Background: a robot car's oil damper, with its coil spring outside, ends in a fitting that joins rod and spring to the suspension arm. Measure from the centre of the pivot bush, along the damper toward its body.

- Bush: 3.96 mm diameter, with 4.3 mm between its flange and the screw head.
- The arm has a wall 4.0 mm from the bush's centre, and the fitting swings past it.
- A 2.6 mm drive shaft crosses beside the damper, about 11 mm from the bush at ride height. Its centre is 8.45 mm from the damper's axis.
- Rod: 2.5 mm, M2.5 thread 6 mm long, its end at 13.0 mm.
- Spring: 12.8 mm outside, 11.0 mm inside, last coil at 12.0 mm.
- The damper's 6 mm brass guide has its face at 24.0 mm at ride height. The fitting must stop against it after 5 mm of travel.
- Load on that stop: 55 N. Low weight is welcome.
- Quantity: 400 a year.

The spring seat, stop and thread are all round about the damper's axis, so I turn the piece from 6061-T6 at both ends and mill only the eye.

The top face is at 19.0 mm, which leaves exactly the 5 mm to the guide. It is 5 mm across with a chamfer, so it meets the guide and not the body round it. The M2.5 thread is 7.5 mm deep for 6 mm of rod. A 13.2 mm flange carries the spring at 12.0 mm, and a 10.6 mm spigot centres it from inside. The flange passes the drive shaft with 8.45 - 6.6 - 1.3 = 0.55 mm to spare, or 0.4 mm with the side play taken up toward it, so it can't grow much.

The eye is milled to 4 mm thick, which gives 0.3 mm of side play on the bush, and is bored to 4.1 mm. Its tip is a ball of 3.5 mm radius about the bush, so it stays 0.5 mm clear of the arm's wall at every angle. On the stop, the bush presses on 3.96 x 4 = 15.8 mm² of the eye, and 55 N gives about 3.5 MPa.

CAD program (build123d, mm):

```python
"""Damper end.

The origin is the bush's centre. Z points away from the damper's body, so the brief's distances are negative here.
BODY_END and SEAT_Z are measured from the damper's upper eye.
"""

from math import hypot
from build123d import *

HINGE_Z = -10
EYE_D = 7
EYE_W = 4
BUSH_D = 4
DAMPER_TOP, DAMPER_FOOT = (16, 48.5), (42, HINGE_Z)
DAMPER_L = hypot(DAMPER_FOOT[0] - DAMPER_TOP[0], DAMPER_FOOT[1] - DAMPER_TOP[1])
BODY_END = 40
ROD_D = 2.5
BUMP = 5
SEAT_Z, SEAT_D = 52, 13.2
CUT = Mode.SUBTRACT
X, Y, Z = Vector(1, 0, 0), Vector(0, 1, 0), Vector(0, 0, 1)


def outline(points):
    """A closed sketch through (u, v) corners; a third number rounds that corner."""
    with BuildSketch() as sketch:
        Polygon(*[p[:2] for p in points], align=None)
        for u, v, radius in (p for p in points if len(p) == 3):
            fillet(sketch.vertices().sort_by_distance((u, v, 0))[0], radius)
    return sketch.sketch


def pad(axis, sketch, start, end, mode=Mode.ADD):
    """Extrudes a sketch along an axis. It is drawn in (y, z) for X, (x, z) for Y and (x, y) for Z."""
    plane = Plane.YZ if axis == X else Plane.XZ if axis == Y else Plane.XY
    extrude(Pos(axis * start) * (plane * sketch), amount=end - start, dir=axis, mode=mode)


def boss(axis, centres, d, start, end, mode=Mode.ADD):
    with BuildSketch() as sketch:
        with Locations(*centres):
            Circle(d / 2)
    pad(axis, sketch.sketch, start, end, mode)


def bore(axis, centres, d, start, end):
    boss(axis, centres, d, start, end, CUT)


def block(x, y, z, radius=0, mode=Mode.ADD):
    """A box between limits, with its upright edges rounded."""
    corners = [(x[0], y[0]), (x[1], y[0]), (x[1], y[1]), (x[0], y[1])]
    pad(Z, outline([(*c, radius) if radius else c for c in corners]), *z, mode)


def turned(profile, at=(0, 0, 0), mode=Mode.ADD):
    """Revolves a closed (diameter, z) outline about Z."""
    section = Plane.XZ * outline([(p[0] / 2, *p[1:]) for p in profile])
    revolve(Pos(at) * section, Axis(at, Z), mode=mode)


def span(half):
    return (-half, half)


END_TOP, END_SEAT = BODY_END + BUMP - DAMPER_L, SEAT_Z - DAMPER_L
ROD_END = [(0, END_TOP), (5, END_TOP), (5.6, END_TOP + 0.3), (5.6, END_SEAT - 1.5), (10.6, END_SEAT - 1.5), (10.6, END_SEAT), (SEAT_D, END_SEAT), (SEAT_D, END_SEAT + 1), (EYE_D, END_SEAT + 3), (EYE_D, 0), (0, 0)]
ROD_END_FLATS, ROD_END_TAP = END_SEAT + 3, 7.5


def damper_eye(start, end):
    """Mills a turned stub flat on both sides and bores it for a pivot bush."""
    for s in (1, -1):
        block(sorted((s * EYE_W / 2, s * EYE_D)), span(EYE_D), (start, end), mode=CUT)
    bore(X, [(0, 0)], BUSH_D + 0.1, *span(EYE_D))


with BuildPart() as end:
    turned(ROD_END)
    Sphere(EYE_D / 2, 0, align=None)  # a round tip swings freely in the wishbone's notch
    damper_eye(ROD_END_FLATS, EYE_D)
    bore(Z, [(0, 0)], ROD_D, END_TOP, END_TOP + ROD_END_TAP)
    bore(Z, [(0, 0)], 2.05, END_TOP, END_TOP + ROD_END_TAP + 1.5)

result = end.part
```
